A spring-applied brake in a servo motor squeezes a lining disc between a moving plate and this one, which stands still. Its face toward the disc is the datum.

1. Disc: 86 outside, turning at up to 5,000 rpm when free, pressed on with 612 N when the brake holds up to 17 N m. Face and brake gap depend on each other: the gap is only 0.2.
2. Hub: 45 across, turning through the middle.
3. Three spacers, 7 across, end on the datum face, on a 94 circle at 30°, 150° and 270° from the horizontal. An M4 screw passes through each.
4. Five motor leads run past the top, within 13 either side of the middle and no lower than 45 above the axis.
5. Room: 118 across, and 14 deep from the datum, screw heads included.

Yearly need: 1,500.

The disc needs a hard, flat face, and the 0.2 mm gap leaves little for warping. C45 sheet is laser-cut and then ground on both sides to 4.8 mm.

The plate is 104 mm across, enough to surround the spacers' 94 mm circle, with 4.5 mm holes for the M4 screws. Its 48 mm bore clears the hub by 1.5 mm all round. Between bore and disc edge the friction face is 4,000 mm², so 612 N presses with only 0.15 MPa, which is kind to the lining.

The three screws share the spring force at 204 N each. They also clamp the plate against turning: its half of the 17 N m, at a radius of 47 mm, is 60 N a screw.

A flat cut 44 mm above the axis lets the leads pass. It lies outside the disc's 43 mm radius, so no friction face is lost.

The model, in CadQuery:

```python
"""Fixed plate."""

import math
import cadquery as cq

CLEAR = {3: 3.4, 4: 4.5, 5: 5.5, 6: 6.6}
BRAKE_D = 104
BRAKE_PCD = 94
FIXED_T = 4.8
PLATE_BORE = 48
FIXED_FLAT = 44  # room for the stator's leads
SPACER_SCREW = 4


def polar(r, angle):
    return r * math.cos(math.radians(angle)), r * math.sin(math.radians(angle))


def circle_of(d, count, start=45):
    return [polar(d / 2, start + 360 * k / count) for k in range(count)]


SPACER_SPOTS = circle_of(BRAKE_PCD, 3, 30)

plate = (
    cq.Workplane("XY")
    .circle(BRAKE_D / 2)
    .circle(PLATE_BORE / 2)
    .extrude(FIXED_T)
    .cut(
        cq.Workplane("XY")
        .box(BRAKE_D, BRAKE_D, FIXED_T, centered=(True, False, False))
        .translate((0, FIXED_FLAT, 0))
    )
    .cut(
        cq.Workplane("XY")
        .pushPoints(SPACER_SPOTS)
        .circle(CLEAR[SPACER_SCREW] / 2)
        .extrude(FIXED_T)
    )
)

result = plate
```
